A tailstock slides along a welded bed, and one long part under its base plate keeps it straight. The bed's flange is 210 mm wide and its underside lies 18 mm below the base. The part runs along the flange's rear edge with 0.05 mm of play and carries a 12 mm keeper plate, which reaches under the flange with about 0.2 mm of clearance and is held by four M8 bolts, 25, 110, 200 and 285 mm from the part's left end. The base is 360 mm long. A clamp on the other side of the bed, 180 mm from the same end, presses the flange against this part with up to 7 kN, 12 mm below the base. If a crankshaft's whole weight rests on the tail chuck, the keeper is also pulled down with some 400 N. Yearly need: 25.

The guide is a straight bar, so it starts as bright drawn 20 mm square S235, sawn to 310 mm. That is long against the bed's 210 mm width and resists skewing, and it leaves 35 mm of base at the left end and 15 at the right for the weld.

Two things matter closely. The face along the flange has only 0.05 mm of play, so the bar is pressed straight, clamped to the base and welded in short runs, with no weld on that face. The weld can still bow it, so the face is then checked with a straightedge and its high spots are filed off until it is straight within 0.03 mm. The height is milled to 18.2 mm: the flange's 18 plus the keeper's clearance, so the keeper bolts up solid and needs no shims.

The clamp's 7 kN acts 12 mm below the base and makes 84 N m. Even if only 60 mm of the bar's length carried it, the 20 mm width would see about 21 MPa. Four M8 threads run through the height on the centreline, with 6 mm of steel on either side.

The model, in CadQuery:

```python
"""Tail guide, lying on its rear face: x = 0 is its left end, y = 0 meets the base and y points up, z = 20 runs along the flange."""

import cadquery as cq

TAIL_GUIDE_X = (1980, 2290)
GUIDE = (20, 18.2)
KEEPER_SCREWS = (25, 110, 200, 285)

guide = (
    cq.Workplane("XY")
    .box(TAIL_GUIDE_X[1] - TAIL_GUIDE_X[0], GUIDE[1], GUIDE[0], centered=False)
    .translate((0, -GUIDE[1], 0))
)
screws = (
    cq.Workplane("XZ")
    .pushPoints([(x, GUIDE[0] / 2) for x in KEEPER_SCREWS])
    .circle(8 / 2)
    .extrude(GUIDE[1])
)

result = guide.cut(screws)
```
